- Drives the first reduction at the foot of a robot arm from a servo motor.
- Datum: the motor's flange face. The shaft is Ø19 and ends at 45, with a 6 mm key from 8 to 43. The motor's pilot ends at 4.
- The mating wheel has module 2, 96 teeth and a 20° pressure angle. Its axis is 140 from the shaft's, and its teeth lie from 28 to 48.
- The motor goes in with this part already on its shaft, through a bore of 95.
- 5.7 N m steady and 18 N m at the peak, reversing, at up to 4,200 rpm.
- It runs in semi-fluid grease. 60 a year.

The centre distance sets the teeth: 140 × 2 / 2 − 96 = 44. Their tips are at Ø92, which passes the 95 bore with 1.5 to spare all round. The face is 20 wide, like the wheel's. At the peak a tooth carries 18 / 0.044 = 410 N, which is little; the teeth are hardened against wear, because they run fast and reverse all day. So the blank is turned from 16MnCr5, hobbed, case-hardened, and ground in the bore to run true. A hub of Ø44 × 12 on the motor's side lengthens the grip on the key to 27, where the peak presses 1,900 / (2.5 × 27) = 28 MPa. An M4 set screw through the hub, a quarter turn from the key, stops the gear from creeping along the shaft.

The model, in CadQuery:

```python
"""J1 pinion. z = 0 is its toothed end, 48 from the motor's flange face; z runs back toward the motor."""

import math
import cadquery as cq

module, teeth, width, bore, hub, hub_l, key = 2, 44, 20, 19, 44, 12, 6
BACKLASH = 0.1  # of the module, on each gear


def polar(r, angle):
    return r * math.cos(math.radians(angle)), r * math.sin(math.radians(angle))


def involute(angle):
    return math.tan(angle) - angle


def spur_outline(module, teeth):
    """Involute teeth of 20 degrees, the first on +x."""
    # The fillet that the hob leaves at each root is left off
    pitch = module * teeth / 2
    base, root, tip = pitch * math.cos(math.radians(20)), pitch - 1.25 * module, pitch + module
    half = lambda r: math.degrees((math.pi / 2 - BACKLASH) / teeth + involute(math.radians(20)) - involute(math.acos(base / r)))
    mid = (root + tip) / 2 - 0.15 * module
    drawn = cq.Workplane("XY").moveTo(*polar(root, -half(root)))
    for k in range(teeth):
        a = k * 360 / teeth
        drawn = (
            drawn.threePointArc(polar(mid, a - half(mid)), polar(tip, a - half(tip)))
            .threePointArc(polar(tip, a), polar(tip, a + half(tip)))
            .threePointArc(polar(mid, a + half(mid)), polar(root, a + half(root)))
            .threePointArc(polar(root, a + 180 / teeth), polar(root, a + 360 / teeth - half(root)))
        )
    return drawn.close()


KEY_DEPTH = {5: 2.3, 6: 2.8}  # DIN 6885

# Teeth from z = 0, the hub above them
gear = (
    spur_outline(module, teeth)
    .extrude(width)
    .faces(">Z")
    .workplane()
    .circle(hub / 2)
    .extrude(hub_l)
    .faces(">Z")
    .workplane()
    .hole(bore)
    .edges("%CIRCLE")
    .filter(lambda e: abs(e.radius() - bore / 2) < 1e-6)
    .chamfer(0.3)
)

keyway = cq.Workplane("XY").box(
    bore / 2 + KEY_DEPTH[key], key, width + hub_l, centered=(False, True, False)
)
set_screw = (
    cq.Workplane("XZ", origin=(0, hub / 2, width + hub_l / 2))
    .circle(4 / 2)
    .extrude(hub / 2)
)

result = gear.cut(keyway).cut(set_screw)
```
